- Front tube of a zoom lens. It carries shutter and lenses, and moves 23 mm out of a turning ring without turning itself.
- Datum, mm: lens axis; z from the camera's back, lens home.
- Ring: bore 32, three right-hand ribs, lead 76, crests 1.2 wide on diameter 30.3, flanks 45°. At z 16.9 they pass 83°, 203° and 323°. A bearing at its mouth is 30.3 across.
- Two straight steel keys at ±y, 4 wide, outer faces at radius 13.35.
- Shutter plate: 27.9 across, rear face z 28.9.
- Rear lens frame: its 24.2 x 17.2 body passes to the rear; its 19.6 wide flange must stop at z 15.6.
- Two 1.2 rods for that frame: (3.2, 10.8) and (5.6, −10.6). Leads pass at (−6, −10.8).
- 200,000 a year; thumbs will push on its front.

Everything optical hangs on this tube, so its seats are moulded in one piece of black PBT-GF30, which is stiff and holds its size.

The outside is 30.2 mm, which leaves about 0.06 mm a side in the mouth's bearing. The bore opens toward the front to release its core, so the wall goes from 1.5 mm at the ledge to 0.95 mm at the front. A small step at z 28.9 seats the shutter plate.

A ledge 1.2 mm thick, with its face at z 15.6, stops the rear frame. Its 24.8 x 17.8 mm opening passes the frame's body with 0.3 mm all round. The ledge also holds the rods in 1.22 mm holes.

Two notches of 4.1 mm in the ledge run on the keys and take the ring's torque. At the rear, a flange 6 mm long and 31.8 mm across is notched for the ribs with 0.05 mm of play a side.

The part in CadQuery (millimetres):

```python
"""Inner barrel."""

import math
import cadquery as cq

RIB = 1.2
LEAD = 76
FLANGE_H = 6
THREAD_Z = 4
THREAD_W = 1.1
FLANK = 45
THREAD_PLAY = 0.05
RING_STARTS = (83, 203, 323)
RING_BORE = 16
BARREL_Z, BARREL_TOP, BARREL_R, LEDGE_Z, SHUTTER_Z = 12.9, 45.3, 15.1, 15.6, 28.9
KEY_W = 4
KEY_R = 13.35
REAR_D = 22
REAR_FLATS = 15
ROD = (3.2, 10.8)
SIDE_ROD = (5.6, -10.6)
ROD_D = 1.2
LEAD_HOLE = (-6, -10.8)


def flange(r, outer, starts, z, hand):
    """The notched flange of a tube, which runs on the ribs."""
    body = cq.Workplane("XY", origin=(0, 0, z)).circle(outer).circle(r - 0.2).extrude(FLANGE_H)
    side = [
        (x, THREAD_W / 2 + THREAD_PLAY + (x - r) * math.tan(math.radians(FLANK)))
        for x in (r - 0.3, r + 2.5)
    ]
    high = FLANGE_H + 2
    notch = (
        cq.Workplane("XY", origin=(0, 0, z - 1))
        .polyline([(x, -y) for x, y in side] + [(x, y) for x, y in side[::-1]])
        .close()
        .twistExtrude(high, hand * 360 * high / LEAD)
    )
    for start in starts:
        angle = start - hand * 360 * (THREAD_Z + 1) / LEAD
        body = body.cut(notch.rotate((0, 0, 0), (0, 0, 1), angle))
    return body


barrel = (
    cq.Workplane("XZ")
    .polyline([
        (13.85, BARREL_Z),
        (BARREL_R, BARREL_Z),
        (BARREL_R, BARREL_TOP),
        (14.15, BARREL_TOP),
        (14, SHUTTER_Z),
        (13.75, SHUTTER_Z),
        (13.58, LEDGE_Z),
        (0, LEDGE_Z),
        (0, LEDGE_Z - RIB),
        (13.85, LEDGE_Z - RIB),
    ])
    .close()
    .revolve(360, (0, 0, 0), (0, 1, 0))
    .union(flange(BARREL_R, RING_BORE - 0.1, RING_STARTS, BARREL_Z, 1))
)

floor = cq.Workplane("XY", origin=(0, 0, 14))

rear_opening = (
    floor.circle((REAR_D + 2.8) / 2)
    .extrude(3)
    .intersect(floor.rect(2 * REAR_D, REAR_FLATS + 2.8).extrude(3))
)

notch_y0, notch_y1 = KEY_R - 1.1, 16
notch_y = (notch_y0 + notch_y1) / 2
leg_notches = (
    floor.pushPoints([(0, -notch_y), (0, notch_y)])
    .rect(KEY_W + 0.1, notch_y1 - notch_y0)
    .extrude(3)
    .intersect(floor.circle(27.16 / 2).extrude(3))
)

rod_holes = floor.pushPoints([ROD, SIDE_ROD]).circle((ROD_D + 0.02) / 2).extrude(3)
lead_hole = floor.pushPoints([LEAD_HOLE]).circle(1).extrude(3)

result = barrel.cut(rear_opening).cut(leg_notches).cut(rod_holes).cut(lead_hole)
```
